Growers open the back of this field robot to reset its row spacing and reach its switches, so the opening needs a cover that one person can take off in the field without tools. The frame has two cross tubes, each 50 mm high, with their middles 224 mm apart. Each has M5 threads at mid-height, 420 mm left and right of the centre line. Taking the lower tube's middle as datum, fixed sheets begin 632 mm to either side, and the roof's underside is 279 mm up. The cover faces rain, dust and vibration. Five a year.

The cover is one flat sheet of 5052 aluminium, 2 mm thick. It measures 1,262 x 261 mm, which leaves a 1 mm gap to the fixed sheets on each side and ends 2 mm below the top of the upper tube. It laps both cross tubes, so they support its long edges and rain runs down outside the opening. The gaps at its ends have nothing behind them for the 174 mm between the tubes, so some spray and dust get in there; the switches, lamps and plugs inside are sealed to IP65 or better.

At 1.8 kg one person can hold it with one hand while undoing the screws. There are four 5.5 mm holes, one at each thread, for knurled thumb screws; no hinge or latch is needed. The lower holes lie 14 mm from the edge, so the screws' collars bear fully on the sheet.

Laser cutting gives outline and holes in one step with no tooling. The corners are rounded to 2 mm for the hands. The alloy stands up to weather, so I leave it bare.

CAD program (CadQuery, mm):

```python
"""Rear hatch. Four thumb screws free it; behind it lie the knobs that set the rows, and each module's switch, lamp and plug.

The origin is on the inner face at mid-width, 6 mm below the lower tube's middle; y points out to the rear and z up.
"""

import cadquery as cq

BEAM_Z = 519
TUBE = 40
NOSE_X = 672  # half the width over the frame's posts
TOP_RAIL_Z = 743
SKIN = 2
BODY_UNDER = 513
BODY_TOP = 766
SEAM = 1
REAR_UNDER, HATCH_SCREWS = 505, (-420, 420)
CORNER_IN = NOSE_X - TUBE  # inner edge of the fixed sheets
CLEAR = {3: 3.4, 4: 4.5, 5: 5.5, 6: 6.6, 8: 9, 10: 11, 12: 13.5, 16: 17}

HATCH_HOLES = [(x, z - BODY_UNDER) for x in HATCH_SCREWS for z in (BEAM_Z, TOP_RAIL_Z)]

sheet = (
    cq.Workplane("XY")
    .box(2 * (CORNER_IN - SEAM), SKIN, BODY_TOP - REAR_UNDER, centered=(True, False, False))
    .translate((0, 0, REAR_UNDER - BODY_UNDER))
    .edges("|Y")
    .fillet(2)
)
screws = cq.Workplane("XZ").pushPoints(HATCH_HOLES).circle(CLEAR[5] / 2).extrude(-SKIN)

result = sheet.cut(screws)
```
